A throwaway pack for a 388 g abrasive disk needs its lower half, 20,000 a year, see-through. With the datum at the centre of the table under it, the lid's inner walls measure 126.4 by 123.4 mm at table height and lean in 5°. The lid's ceiling is at 17.5 mm, and its 140 mm square flange rests 0.5 mm up. Four lid beads, 12 mm long, 1.6 mm in radius and 1.1 mm proud, lie 12 mm up, 39 mm either side of centre on the longer walls. On the left, the lid's flange is notched from the middle to 30 mm back, where the tray must offer a tab. The disk is 100 mm across, its rim's upper corner 5 mm above its back. Its grit, which nothing may touch, starts 3.5 mm in and stands 6.7 mm high. It must stay put upside down, yet come out by gloved fingers on the rim.

Clear PETG sheet, 0.8 mm thick, is vacuum formed: 20,000 throwaway trays don't justify an injection mould. The 196 cm² of sheet over the tray stretches to about 295 cm², which thins it to 0.53 mm on average, just over the 0.5 mm drawn. The walls come out uneven, so the mould must shape the top face, where the disk and the lid fit. The outer walls follow the lid with 0.2 mm of play and carry grooves for its beads.

The pocket floor is 6 mm up and the deck 16.5 mm, so the grit lies 3.8 mm below the deck. Four nubs centre the rim with about 0.2 mm of play at their foot. A lip on each reaches 0.4 mm over the rim, short of the grit, and is set 0.15 mm into the rim's corner so that it presses the disk down. A 4.5 mm blend spreads the bending where each lip meets the wall.

Two 31 mm finger reliefs open 14 mm beyond the rim. On the axes they would run into the lid's walls, so they lie on a diagonal. The tray's own thumb notch is forward of the lid's, which leaves a full tab under the lid's notch.

The part in CadQuery (millimetres):

```python
"""Tray."""

from math import radians, sqrt, tan
import cadquery as cq

DISK_D, DISK_T = 100, 6.5
BEVEL_H = 1.5
WALL = 0.5
DRAFT = 5
FLANGE, FLANGE_R = 140, 7
NOTCH_R, NOTCH_DEPTH, NOTCH_Y = 34, 3.5, 15  # thumb notches in the left edge: one in each flange bares the other flange as a tab
FOOT_X, FOOT_Y = 125, 122  # underside of the tray's wall: oblong, so that the lid goes home only where its beads meet the grooves
CORNER_R, EDGE_R, FOOT_R = 7, 1.5, 2
DECK_Z = 16.5
SEAT_Z = 6  # keeps the grit well under the deck, on which a pressed lid comes to lie
POCKET_D, POCKET_DRAFT, POCKET_R, POCKET_BLEND = 104, 3, 0.6, 2.5
RELIEF_D, RELIEF_AT, RELIEF_ANGLE, RELIEF_BLEND = 31, 48.5, 45, 1.5  # finger and thumb take the disk by its rim
NUB_D, NUB_PROUD, NUBS = 24, 1.3, 4  # they centre the disk by its rim
LIP_L, LIP_R, LIP_CATCH, LIP_PRESS = 3, 1.5, 0.4, 0.15  # a lip on each nub snaps over the bare bevel and presses the disk on its seat
LIP_BLEND = 4.5  # the lip runs out into the wall, which springs back without a crease
BEAD_L, BEAD_SPAN, BEAD_Z = 9, 78, 12  # snap beads in the front and back walls
BEAD_R, BEAD_DEPTH, BEAD_BLEND = 2.3, 1.1, 0.5
BED = 3  # plate under a pack form


def bead(length, radius):
    """A round-ended bead along Y."""
    end, mid = length / 2, radius * sqrt(0.5)
    return (
        cq.Workplane("XY")
        .moveTo(0, -end - radius)
        .threePointArc((mid, -end - mid), (radius, -end))
        .lineTo(radius, end)
        .threePointArc((mid, end + mid), (0, end + radius))
        .close()
        .revolve(360, (0, 0, 0), (0, 1, 0))
    )


def inner_edges(faces):
    """The edges round the holes in the faces."""
    return [edge for face in faces.vals() for wire in face.innerWires() for edge in wire.Edges()]


def pack_form(grow, flange_z, top_z, notch_y):
    """All that lies under one face of the tray or lid; grow is its distance from the tray's underside, notch_y the place of its thumb notch."""
    bead_y = FOOT_Y / 2 - BEAD_Z * tan(radians(DRAFT)) + BEAD_R - BEAD_DEPTH
    groove = bead(BEAD_L, BEAD_R - grow)
    foot = cq.Sketch().rect(FOOT_X + 2 * grow, FOOT_Y + 2 * grow).vertices().fillet(CORNER_R + grow).reset()
    rim = (
        cq.Sketch()
        .rect(FLANGE, FLANGE)
        .vertices()
        .fillet(FLANGE_R)
        .reset()
        .push([(NOTCH_DEPTH - NOTCH_R - FLANGE / 2, notch_y)])
        .circle(NOTCH_R, mode="s")
        .reset()
    )
    flange = cq.Workplane("XY", origin=(0, 0, -BED)).placeSketch(rim).extrude(BED + flange_z)
    form = (
        cq.Workplane("XY")
        .placeSketch(foot)
        .extrude(top_z, taper=DRAFT)
        .faces(">Z")
        .edges()
        .fillet(EDGE_R + grow)
        .union(flange)
    )
    form = form.newObject(inner_edges(form.faces("|Z").faces(">Z[1]"))).fillet(FOOT_R - grow)
    for angle in (90, 270):
        for along in (-BEAD_SPAN / 2, BEAD_SPAN / 2):
            form = form.cut(groove.translate((bead_y, along, BEAD_Z)).rotate((0, 0, 0), (0, 0, 1), angle))
    # only the front and back walls have holes
    return form.newObject(inner_edges(form.faces("not |Z"))).fillet(BEAD_BLEND + grow)


def pocket_outline(grow):
    """The disk's pocket with its nubs and reliefs, grown all round."""
    relief_corners = cq.selectors.BoxSelector(
        (NUB_D / 2, NUB_D / 2, -1), (POCKET_D, POCKET_D, 1)
    ) + cq.selectors.BoxSelector((-POCKET_D, -POCKET_D, -1), (-NUB_D / 2, -NUB_D / 2, 1))
    return (
        cq.Sketch()
        .circle(POCKET_D / 2 + grow)
        .parray((POCKET_D + NUB_D) / 2 - NUB_PROUD, 0, 360, NUBS)
        .circle(NUB_D / 2 - grow, mode="s")
        .reset()
        .vertices()
        .fillet(POCKET_BLEND + grow)
        .reset()
        .parray(RELIEF_AT, RELIEF_ANGLE, 360, 2)
        .circle(RELIEF_D / 2 + grow)
        .reset()
        .clean()
        .vertices(relief_corners)
        .fillet(RELIEF_BLEND - grow)
        .reset()
    )


def tray_form(grow, lip_extra=0):
    """The tray's underside (grow 0) or top (grow WALL), with the disk's pocket; lip_extra sets the lips further in."""
    under = WALL - grow
    lip = bead(LIP_L, LIP_R - under)
    lip_z = SEAT_Z + DISK_T - BEVEL_H + sqrt((LIP_R - LIP_PRESS) ** 2 - (LIP_R - LIP_CATCH) ** 2)
    depth = DECK_Z - SEAT_Z
    pocket = (
        cq.Workplane("XY", origin=(0, 0, SEAT_Z - under))
        .placeSketch(
            pocket_outline(under - depth * tan(radians(POCKET_DRAFT))),
            pocket_outline(under).moved(cq.Location(cq.Vector(0, 0, depth))),
        )
        .loft(ruled=True)
    )
    form = pack_form(grow, grow, DECK_Z - under, -NOTCH_Y).cut(pocket)
    form = form.faces("|Z").faces(">Z[-2]").edges().fillet(POCKET_R + under)  # seat
    form = form.newObject(inner_edges(form.faces("|Z").faces(">Z"))).fillet(POCKET_R + grow)  # deck
    for i in range(NUBS):
        form = form.union(
            lip.translate((DISK_D / 2 - LIP_CATCH - lip_extra + LIP_R, 0, lip_z)).rotate(
                (0, 0, 0), (0, 0, 1), i * 360 / NUBS
            )
        )
    # each lip stands in the round face of its nub
    return form.newObject(inner_edges(form.faces("not %PLANE"))).fillet(LIP_BLEND + under)


tray = tray_form(WALL).cut(tray_form(0))

result = tray
```
